Warm air from the burner space of a gas range leaves through nine slots along the back of the worktop. Design the cover that goes over them, so that a splash does not fall straight in.

Measure from the worktop's centreline and rear edge. The worktop is 1,200 mm wide, of 1.2 mm stainless 304 sheet with its edges folded down. Its slots are 80 by 10 mm, in a row 48 mm in from the rear edge, on a 100 mm pitch from 500 mm left to 500 mm right; those at 300 and 200 mm left are missing. The rear pot supports begin 76 mm in from the edge, and pot bases stand 45 mm above the worktop.

It is permanently fixed, sees hot air and fat, and is wiped daily. 1,000 a year.

The cover must let air out without lying open above the worktop's slots. I make it a shallow upturned tray, 1,197.6 by 67.6 mm and 10 mm high, so it stays clear of the pot supports and well below the pots.

Its own slots have the same 80 by 10 mm size and 100 mm pitch, but sit on the tray's middle line, 35 mm from the worktop's rear edge. The two rows are 13 mm apart, so with 10 mm slots there is 3 mm of solid sheet between them in plan, and no drop falls straight through. Eleven slots give 8,560 mm² against 7,010 mm² in the nine below.

It is stainless 304, like a worktop that lives with salt and fat, but only 0.8 mm thick. Cutting and folding suit the long, simple shape, and the downturned edges give a line to weld along.

The part in FreeCAD (millimetres):

```python
"""Vent strip. The origin is the middle of its top: on the worktop's centreline, 35 mm in from the rear edge and 10 mm above the worktop."""

import FreeCAD as App
import Part
from FreeCAD import Vector

WIDTH = 1200
DEPTH = 700
T = 0.8
TOP_T = 1.2
STRIP_Y, STRIP_H = 280, 10
VENT, VENT_PITCH, VENTS = (80, 10), 100, 11


def block(length, width, height, x, y, z):
    """A box centred on x and y, standing on z."""
    return Part.makeBox(length, width, height, Vector(x - length / 2, y - width / 2, z))


def rounded_block(length, width, height, z, radius):
    """A box along X, standing on z, with its two long top edges rounded."""
    box = block(length, width, height, 0, 0, z)
    edges = [
        e
        for e in box.Edges
        if abs(e.tangentAt(e.FirstParameter).x) > 0.9 and e.CenterOfMass.z > z + height / 2
    ]
    return box.makeFillet(radius, edges)


def folded(length, width, height, t):
    """A folded sheet channel along X, open below, with its top on z = 0."""
    outer = rounded_block(length, width, height, -height, 2 * t)
    inner = rounded_block(length, width - 2 * t, height - t, -height, t)
    return outer.cut(inner)


def pan(width, depth, height, t):
    """An upturned tray with its top on z = 0."""
    relief = 2.5 * t
    skirt = height - relief
    long_skirts = [
        block(width, t, skirt, 0, side * (depth - t) / 2, -height) for side in (-1, 1)
    ]
    end_skirts = [
        block(t, depth - 2 * t - 0.9, skirt, side * (width - t) / 2, 0, -height)
        for side in (-1, 1)
    ]
    along = folded(width - 2 * relief, depth, height, t)
    across = folded(depth - 2 * relief, width, height, t).rotated(
        Vector(0, 0, 0), Vector(0, 0, 1), 90
    )
    return along.multiFuse([across] + long_skirts + end_skirts).removeSplitter()


def slot(length, width, t, x):
    """A round-ended slot along X, centred on x, from z = -t up to z = 0."""
    r = width / 2
    a = length / 2 - r
    p1, p2 = Vector(x - a, -r, -t), Vector(x + a, -r, -t)
    p3, p4 = Vector(x + a, r, -t), Vector(x - a, r, -t)
    outline = Part.Wire(
        [
            Part.LineSegment(p1, p2).toShape(),
            Part.Arc(p2, Vector(x + a + r, 0, -t), p3).toShape(),
            Part.LineSegment(p3, p4).toShape(),
            Part.Arc(p4, Vector(x - a - r, 0, -t), p1).toShape(),
        ]
    )
    return Part.Face(outline).extrude(Vector(0, 0, t))


strip = pan(WIDTH - 2 * TOP_T, DEPTH / 2 - STRIP_Y - 2 * TOP_T, STRIP_H, T)
vents = [slot(*VENT, T, (i - (VENTS - 1) / 2) * VENT_PITCH) for i in range(VENTS)]

result = strip.cut(vents)
Part.show(result)
```
